Link between a robot's shoulder and elbow. z runs from shoulder axis to elbow axis, y from the robot's middle plane; angles run forward from +z.

- Shoulder reducer: output face y −93, spigot Ø28 × 3, 16 M4 on Ø77; flange Ø110 to y −78, body Ø94 to −81; turret face y −48.
- Elbow reducer at z 290: face y −74, spigot Ø24 × 3, 8 M6 on Ø38; flange Ø93 to y −50, body Ø72 to −72; elbow face y −40.
- A Ø16 harness enters at radius 66, leaves at 57.5, and needs clamping and earthing midway.
- Travel: −80 to +135°; −180 to +70°. Stop 2° beyond, on Ø16 bumpers 9.5 off each neighbour's face. Their fronts stand 18 along the tangent from radius 64.5 at 74.5° and 340.5°; radius 56 at −95.5° and 205.5°.
- Ø6 gauge pins at zero: radius 70 at 180°; 61.5 at 0°.
- A Ø10 port on each axis takes grease, and the key for the motor's shaft screw.
- Peak torques 217 and 107 N m. The shoulder turns at up to 225°/s, with a 5 kg payload up to 0.66 m from its axis.
- 300 yearly, no dies.

Milling this from bar would start with 12 kg of metal, so it is sand cast in A356 round one core and machined at the seats.

Each end cups its reducer. The skirts' inner radii, 76.5 and 68 mm, leave a ring 21.5 mm wide round the flanges for the 16 mm harness. They end 2 mm short of the neighbours' faces. The output screws clamp floors 10 and 8 mm thick.

A wedge stands in each ring, its flanks turned 23.5° so that they meet the bumpers square on. At the shoulder the drive presses on it with 217 / 0.0645 = 3.4 kN. The gauge pin's hole runs through it.

A run-in at full speed is harder. The payload alone then brings ½ × 5 × (0.66 × 3.93)² = 17 J; over 5 mm of bumper that adds 3.4 kN on average, and the arm's own mass adds more. The wedge has not been shown to bear this: it needs a run-in test at full speed and load before the series is cast.

Between the hubs is a hollow box with walls of about 6 mm, 88 × 42 mm at its waist. Bending there is about 217,000 / 28,000 mm³ = 8 MPa. A 40 × 132 mm window in the side away from the turret gives access to a boss with two M4 threads, for clamp and earth. It costs stiffness in twist.

The part in CadQuery (millimetres):

```python
"""Upper arm."""

import math
import cadquery as cq

PITCH = {3: 0.5, 4: 0.7, 5: 0.8, 6: 1.0, 8: 1.25, 10: 1.5}
CLEAR = {3: 3.4, 4: 4.5, 5: 5.5, 6: 6.6, 8: 9.0, 10: 11.0}
DRILL_POINT = 140
LEAD_IN = 0.5  # chamfer at the mouth of each fit
STOCK = 2.0  # on cast faces that are machined
DRAFT, SIDE_DRAFT = 1.5, 1.1
PRINT = 22  # of a core, beyond its opening


def across(level, z=0):
    """The workplane at a level of Y, facing -Y, on which (x, z) outlines are drawn."""
    return cq.Workplane("XZ", origin=(0, level, z))


def polar(radius, angle, about=(0, 0)):
    return (about[0] + radius * math.cos(math.radians(angle)), about[1] + radius * math.sin(math.radians(angle)))


def corners(u, v, about=(0, 0)):
    return tuple((about[0] + i * u, about[1] + j * v) for i, j in ((1, 1), (-1, 1), (-1, -1), (1, -1)))


def moved(spots, by):
    return tuple((u + by[0], v + by[1]) for u, v in spots)


def shape(points):
    """A sketch through (u, v) corners; a third number rounds that corner."""
    outline = [p[:2] for p in points]
    sketch = cq.Sketch().polygon([*outline, outline[0]])
    for p in points:
        if len(p) > 2:
            sketch = sketch.reset().vertices(cq.NearestToPointSelector((p[0], p[1], 0))).fillet(p[2])
    return sketch.reset()


def oblong(u0, u1, v0, v1, r):
    middle = ((u0 + u1) / 2, (v0 + v1) / 2)
    return cq.Sketch().push([middle]).rect(u1 - u0, v1 - v0).reset().vertices().fillet(r).reset()


def spin(points, at=(0, 0, 0)):
    """Revolves (radius, height) corners about a line along Y."""
    return cq.Workplane("XY", origin=at).placeSketch(shape(points)).revolve(360, (0, 0, 0), (0, 1, 0))


def taps(level, spots, d, depth):
    """Tapped holes with their drill points, entering from -Y at a level."""
    r, core = d / 2, round((d - PITCH[d]) * 20) / 40
    drilled = depth + 2 * PITCH[d]
    tip = drilled + core / math.tan(math.radians(DRILL_POINT / 2))
    tool = (
        cq.Workplane("XZ")
        .polyline([(0, 0), (r, 0), (r, -depth), (core, -depth), (core, -drilled), (0, -tip)])
        .close()
        .revolve(360, (0, 0, 0), (0, 1, 0))
        .val()
    )
    return across(level).pushPoints(spots).eachpoint(lambda place: tool.moved(place), True)


def section(z, x0, x1, y0, y1, n, mid):
    """The outline across Z at z: x0 to x1 wide at height mid, y0 to y1 high. n: 2 an ellipse, 4 nearly square."""
    x, half, edges = (x0 + x1) / 2, (x1 - x0) / 2, []
    for high in (y1 - mid, y0 - mid):
        lean = 2 * math.tan(math.radians(DRAFT)) * abs(high)
        turns = [k * math.pi / 400 for k in range(401)]
        rise = [abs(math.sin(t)) ** (2 / n) if 0 < k < 400 else 0 for k, t in enumerate(turns)]
        fine = [cq.Vector(x + (half - lean * r) * math.copysign(abs(math.cos(t)) ** (2 / n), math.cos(t)), mid + high * r, z) for t, r in zip(turns, rise)]
        run = [0]
        for a, b in zip(fine, fine[1:]):
            run.append(run[-1] + (b - a).Length)
        points = [fine[0]]
        for k in range(1, 12):
            s = run[-1] * k / 12
            i = sum(length <= s for length in run) - 1
            points.append(fine[i] + (fine[i + 1] - fine[i]) * ((s - run[i]) / (run[i + 1] - run[i])))
        points.append(fine[-1])
        ways = [cq.Vector(-lean, way * high, 0).normalized() * (run[-1] / 12) for way in (1, -1)]
        edges.append(cq.Edge.makeSpline(points, tangents=ways, parameters=[float(k) for k in range(13)], scale=False))
    return cq.Wire.assembleEdges(edges)


def flowing(rows, mid, count=14):
    """A smooth body along Z through rows (z, x0, x1, y0, y1, fullness), widest in the plane y = mid."""
    steps = [math.hypot(b[0] - a[0], max(abs(v - u) for u, v in zip(a[1:5], b[1:5]))) for a, b in zip(rows, rows[1:])]
    rates = [[(v - u) / h for u, v in zip(a, b)] for a, b, h in zip(rows, rows[1:], steps)]
    slopes = [rates[0], *([2 * p * q / (p + q) if p * q > 0 else 0 for p, q in zip(a, b)] for a, b in zip(rates, rates[1:])), rates[-1]]
    wires = []
    for i in range(count):
        s, k = i * sum(steps) / (count - 1), 0
        while k < len(steps) - 1 and s > steps[k]:
            s, k = s - steps[k], k + 1
        t, h = s / steps[k], steps[k]
        row = [(1 + 2 * t) * (1 - t) ** 2 * a + t * (1 - t) ** 2 * h * p + t * t * (3 - 2 * t) * b + t * t * (t - 1) * h * q
               for a, b, p, q in zip(rows[k], rows[k + 1], slopes[k], slopes[k + 1])]
        wires.append(section(*row, mid))
    return cq.Workplane(obj=cq.Solid.makeLoft(wires))


UPPER_ARM = 290


class Reducer:
    """A strain wave unit with its crossed roller bearing: mounting face on z = 0, output toward +z."""

    def __init__(self, flange, body, output, output_bolts, spigot):
        self.flange = flange  # diameter, thickness
        self.body = body  # diameter, top
        self.output = output  # diameter, thickness, face
        self.output_bolts = output_bolts  # thread, circle, count, depth
        self.spigot = spigot  # diameter, height

    @property
    def height(self):
        return self.output[2]


SIZE_25 = Reducer((110, 24), (94, 27), (85, 15, 39), (4, 77, 16, 8), (28, 3))
SIZE_20 = Reducer((93, 10), (72, 32), (56, 12, 34), (6, 38, 8, 10), (24, 3))
ADAPTER_FLANGE = 6
HUB_CLAMP = 10  # under the output screws
HUB_PORT = 10  # in each hub: it takes grease, and the key for the motor's shaft screw
ZERO_PIN = 6
GASKET_SEAT = 1.0
J2_FACE = -48
J2_MOUNT = J2_FACE - ADAPTER_FLANGE
J2_OUTPUT = J2_MOUNT - SIZE_25.height
J2_DRUM = (83, 60, 45)  # the turret's radii round the shoulder axis; the first is at the face that this arm turns against
J2_TRACK = 66  # radius of the cable bush
BUSH = (20, 1.5, 17, 11)  # thread, pitch, bore, length
BUMPER = (16, 14, 5, 9.5)  # diameter, length, thread of its stud, height of its axis
STOP_MIDDLE = 4  # from the bumper's foot back to where its axis is tangent to the stop's circle
LUG_FLANK = 23.5  # degrees from the lug's middle


def on_track(radius, angle, about=(0, 0)):
    """A spot round a level axis, at an angle forward from straight up."""
    return polar(radius, 90 - angle, about)


def zero_spot(track, angle, about=(0, 0)):
    return on_track(track + 4, angle, about)


HATCH_BAND = 5


def hatch_outline(size, grow=0.0, about=(0, 0)):
    (u, v), (half_length, half_height, corner) = about, (length + grow for length in size[:3])
    return oblong(u - half_length, u + half_length, v - half_height, v + half_height, corner)


J3_FACE = -40
J3_OUTPUT = J3_FACE - SIZE_20.height
J3_TRACK = 57.5
J3_CLAMP = 8
SKIRT_GAP = 2
ARM_PARTING = -68
ARM_ROWS = [(30, -58, 58, -98, -54, 3.5), (80, -56, 56, -100, -54, 3.5), (150, -44, 44, -94, -52, 3.5), (215, -46, 46, -86, -50, 3.5), (262, -52, 52, -78, -48, 3.5)]
ARM_ROOM_ROWS = [(52, -40, 40, -89, -60, 3.5), (90, -48, 48, -90, -60, 3.5), (150, -38, 38, -88, -58, 3.5), (210, -39, 39, -80, -56, 3.5), (244, -34, 34, -71, -55, 3.5)]
HUB_GAP = 3  # all round a reducer's body, whose end stands at least 2 off the machined floor
WINDOW_AT, WINDOW_FACE = (0, 124), -100  # through which the harness is laid and clamped
WINDOW, WINDOW_OPENING = (35, 76, 12, 2), (20, 66, 10)  # half width, half length, corner, thickness of the cover
WINDOW_SPOTS = (*corners(29.5, 56), (29.5, 0), (-29.5, 0))
ARM_BOSS = (-4, 12, 111, 149, -64)  # inside, for the harness clamp and the earth lug: sides, ends, face
ARM_CLAMP_AT, ARM_EARTH_AT = (4, 141), (4, 119)


class Hub:
    """An end of the upper arm, which cups a reducer and the ring in which the harness travels round it."""

    def __init__(self, z, unit, skirt, output, clamp, floor, track, lug):
        self.z = z
        self.unit = unit
        self.skirt = skirt
        self.output = output
        self.clamp = clamp
        self.floor = floor  # of the ring
        self.track = track
        self.lug = lug  # its angle from straight up

    @property
    def inside(self):
        return self.track + BUSH[0] / 2 + 0.5

    @property
    def back(self):
        return self.output - self.clamp


HUBS = [Hub(0, SIZE_25, J2_FACE - SKIRT_GAP, J2_OUTPUT, HUB_CLAMP, J2_OUTPUT + STOCK, J2_TRACK, 180),
        Hub(UPPER_ARM, SIZE_20, J3_FACE - SKIRT_GAP, J3_OUTPUT, J3_CLAMP, J3_OUTPUT - 3.5, J3_TRACK, 0)]


def cut_hub(body, hub):
    unit, depth = hub.unit, hub.clamp + 3
    thread, pcd, count = unit.output_bolts[:3]
    r = unit.spigot[0] / 2 + 0.01
    return (
        body
        .cut(across(hub.output, hub.z).circle(unit.body[0] / 2 + HUB_GAP).extrude(-4))
        .cut(spin([(0, 0), (r + LEAD_IN, 0), (r, -LEAD_IN), (r, -4), (0, -4)], (0, hub.output, hub.z)))
        .cut(across(hub.output, hub.z).polarArray(pcd / 2, 180 / count, 360, count).circle(CLEAR[thread] / 2).extrude(depth))
        .cut(across(hub.output, hub.z).circle(HUB_PORT / 2).extrude(depth))
        .cut(across(hub.skirt, hub.z).pushPoints([zero_spot(hub.track, hub.lug)]).circle(ZERO_PIN / 2).extrude(hub.skirt - hub.back + STOCK))
        .cut(across(hub.back, hub.z).circle(unit.output[0] / 2 + 3).extrude(4))
    )


def lug_outline(hub):
    """A wedge from the skirt in toward the reducer, whose flanks lie square to the bumpers."""
    flank = [on_track(BUMPER[1] + STOP_MIDDLE, LUG_FLANK - 90, on_track(radius, LUG_FLANK)) for radius in (hub.unit.flange[0] / 2 + 1, hub.inside + 2)]
    return shape([(*flank[0], 1.5), flank[1], (-flank[1][0], flank[1][1]), (-flank[0][0], flank[0][1], 1.5)])


def upper_arm_skin():
    skin = flowing(ARM_ROWS, ARM_PARTING)
    for hub in HUBS:
        r, face = hub.inside + 5, hub.back - STOCK
        skin = skin.union(spin([(0, hub.skirt + STOCK), (r - 0.8, hub.skirt + STOCK), (r, ARM_PARTING), (r - 1, hub.floor - 6, 12), (hub.unit.output[0] / 2 + 5, face), (0, face)], (0, 0, hub.z)))
    window = across(ARM_PARTING).placeSketch(hatch_outline(WINDOW, 1, WINDOW_AT))
    return skin.union(window.extrude(ARM_PARTING - WINDOW_FACE + STOCK, taper=SIDE_DRAFT))


def upper_arm_room():
    room = flowing(ARM_ROOM_ROWS, ARM_PARTING)
    for hub in HUBS:
        r, seat = hub.inside, hub.unit.body[0] / 2 + HUB_GAP - 1
        ring = [(seat + 4, hub.floor, 3), (seat, hub.output + STOCK)] if hub.floor < hub.output else []
        room = room.union(spin([(0, hub.skirt + PRINT), (r - 0.8, hub.skirt + PRINT), (r, hub.skirt + STOCK), (r, hub.floor, 5), *ring, (0, hub.output + STOCK)], (0, 0, hub.z)))
        lug = across(hub.skirt + STOCK, hub.z).transformed(rotate=(0, 0, hub.lug)).placeSketch(lug_outline(hub))
        room = room.cut(lug.extrude(hub.skirt + STOCK - hub.floor + 1))
    opening = across(ARM_PARTING).placeSketch(hatch_outline(WINDOW_OPENING, 0.5, WINDOW_AT))
    room = room.union(opening.extrude(ARM_PARTING - WINDOW_FACE + PRINT, taper=SIDE_DRAFT))
    return room.cut(across(ARM_BOSS[4] + 10).placeSketch(oblong(*ARM_BOSS[:4], 7)).extrude(10 + STOCK))


link = upper_arm_skin().cut(upper_arm_room())

link = link.cut(across(J3_FACE - SKIRT_GAP).rect(1200, 1200).extrude(-50))
link = link.cut(across(J2_FACE - SKIRT_GAP).circle(J2_DRUM[0] + 3).extrude(-4))
for hub in HUBS:
    link = cut_hub(link, hub)

result = (
    link
    .cut(across(WINDOW_FACE).placeSketch(hatch_outline(WINDOW, 2, WINDOW_AT)).extrude(6))
    .cut(across(WINDOW_FACE + GASKET_SEAT).placeSketch(hatch_outline(WINDOW_OPENING, HATCH_BAND, WINDOW_AT)).extrude(GASKET_SEAT))
    .cut(taps(WINDOW_FACE, moved(WINDOW_SPOTS, WINDOW_AT), 4, 7.2))
    .cut(across(ARM_BOSS[4]).placeSketch(oblong(ARM_BOSS[0] - 4, ARM_BOSS[1] + 4, ARM_BOSS[2] - 4, ARM_BOSS[3] + 4, 7)).extrude(4))
    .cut(taps(ARM_BOSS[4], (ARM_CLAMP_AT, ARM_EARTH_AT), 4, 7.5))
)
```
